Needed: a part that holds down the battery of a window robot and secures its supply lead. Datum: battery centre, z off the glass; x toward the robot's middle; mm.
- The battery is 21 (x) x 53 x 25, 62 g, top at z 48. Leave 3 mm for swelling.
- A foam pad, 13 x 45 x 5, lies on the battery and needs 3.6 mm of height.
- Two posts, top z 51, at y ±31.5, take 2.9 screws.
- The lead's strain relief stands at x -16.4. Its flange, 5.4 (x) x 10 x 3, lies under the cover at z 50 to 53. It was turned a quarter to get there and must not turn back. Four wires leave below it.
- The cover's inside falls from about z 60 above the battery's middle to 56 just beyond the posts and 55 at the strain relief. There two cheeks of the cover reach down to z 53 and hold the flange down.
- When the safety rope stops a fall, the robot sees about 540 m/s².
- 30,000 a year.

In a caught fall the battery pushes with 0.062 x 540 = 33.5 N. Spread over the pad, between screws 63 mm apart, this bends the plate with about 340 N mm.

The plate is 19 mm wide and 2 mm thick, moulded in ABS. Two ribs along it rise 2.4 mm and roughly triple its stiffness. The stress is then about 24 MPa, which ABS bears for a single shock.

Its underside lies at z 51, which leaves the 3 mm for swelling. A pocket 0.6 mm deep gives the foam its full 3.6 mm and keeps it in place.

Toward the lead the plate runs out into a fork. Its shelf carries the flange at z 50, in a seat 5.8 mm wide, so the 10 mm long flange can't turn back. A slot 4.6 mm wide, open at the end, lets the wires through. One moulding and two screws thus do both jobs.

The part in CadQuery (millimetres):

```python
"""Battery clamp.

x is measured from the robot's middle, so the battery's centre lies at x -118.8; z is off the glass.
"""

import cadquery as cq

BAND_Z = 21
NOTCH_Z = 53
WALL = 2
THIN = 1.5
RIB = 1.2
DRAFT = 1
FLOOR_Z = BAND_Z + WALL
BATTERY_X, BATTERY_L, BATTERY_W, BATTERY_H = -118.8, 21, 53, 25  # the largest pack, with its wrap
BATTERY_SWELL = 3
CLAMP_Z = FLOOR_Z + BATTERY_H + BATTERY_SWELL
BATTERY_PAD = (BATTERY_L - 8, BATTERY_W - 8, 2)
PAD_POCKET = 0.6
CORD_X = -135.2
CORD_D = 4
RELIEF_D = 5.4
RELIEF_L = 10
RELIEF_T = 3
SHELF_Z = NOTCH_Z - RELIEF_T
CLEAR_D = 3.2
EAR_D = 8
SCREW_Y = 31.5
CLAMP_SCREWS = [(BATTERY_X, t * SCREW_Y) for t in (1, -1)]


def block(x0, x1, width, z0, z1):
    """A box from x0 to x1 and z0 to z1, centred on y 0."""
    return cq.Workplane("XY", origin=((x0 + x1) / 2, 0, z0)).box(
        x1 - x0, width, z1 - z0, centered=(True, True, False)
    )


def pad(length, width, r, z0, z1):
    """A plate with rounded corners, centred on the battery."""
    return block(BATTERY_X - length / 2, BATTERY_X + length / 2, width, z0, z1).edges("|Z").fillet(r)


top, (length, width, r) = CLAMP_Z + WALL, BATTERY_PAD
inner, outer = CORD_X + (RELIEF_D + 0.4) / 2, CORD_X - (RELIEF_D + 0.4) / 2
seat_w = RELIEF_L + 1

clamp = pad(BATTERY_L - 2, BATTERY_W, 4, CLAMP_Z, top)
ears = (
    cq.Workplane("XY", origin=(BATTERY_X, 0, CLAMP_Z))
    .slot2D(2 * SCREW_Y + EAR_D + 1, EAR_D + 1, 90)
    .extrude(top - CLAMP_Z)
)
clamp = clamp.union(ears)

# A fork carries the strain relief's flange and keeps it from turning back; the lead drops through its slot
slot_end = outer - 5
lead_slot = (
    cq.Workplane("XY", origin=((CORD_X + slot_end) / 2, 0, SHELF_Z - WALL))
    .slot2D(CORD_X - slot_end + CORD_D + 0.6, CORD_D + 0.6)
    .extrude(CLAMP_Z - SHELF_Z + WALL)
)
clamp = (
    clamp.union(block(inner, BATTERY_X, seat_w, CLAMP_Z, top - 0.3))
    .union(block(outer - RIB, inner + THIN, seat_w, SHELF_Z - WALL, CLAMP_Z))
    .cut(block(outer, inner, seat_w, SHELF_Z, CLAMP_Z))
    .cut(lead_slot)
)

# Pocket for the foam pad, and ribs over it
ribs = (
    cq.Workplane("XY", origin=(BATTERY_X, 0, top + PAD_POCKET))
    .pushPoints([(3, 0), (-3, 0)])
    .rect(RIB, width)
    .extrude(3 - PAD_POCKET, taper=DRAFT)
)
clamp = (
    clamp.union(pad(length + 4, width + 4, r + 1, top, top + PAD_POCKET))
    .cut(pad(length + 1, width + 1, r, CLAMP_Z, CLAMP_Z + PAD_POCKET))
    .union(ribs)
)

screw_holes = (
    cq.Workplane("XY", origin=(0, 0, CLAMP_Z))
    .pushPoints(CLAMP_SCREWS)
    .circle(CLEAR_D / 2)
    .extrude(top - CLAMP_Z)
)
result = clamp.cut(screw_holes)
```
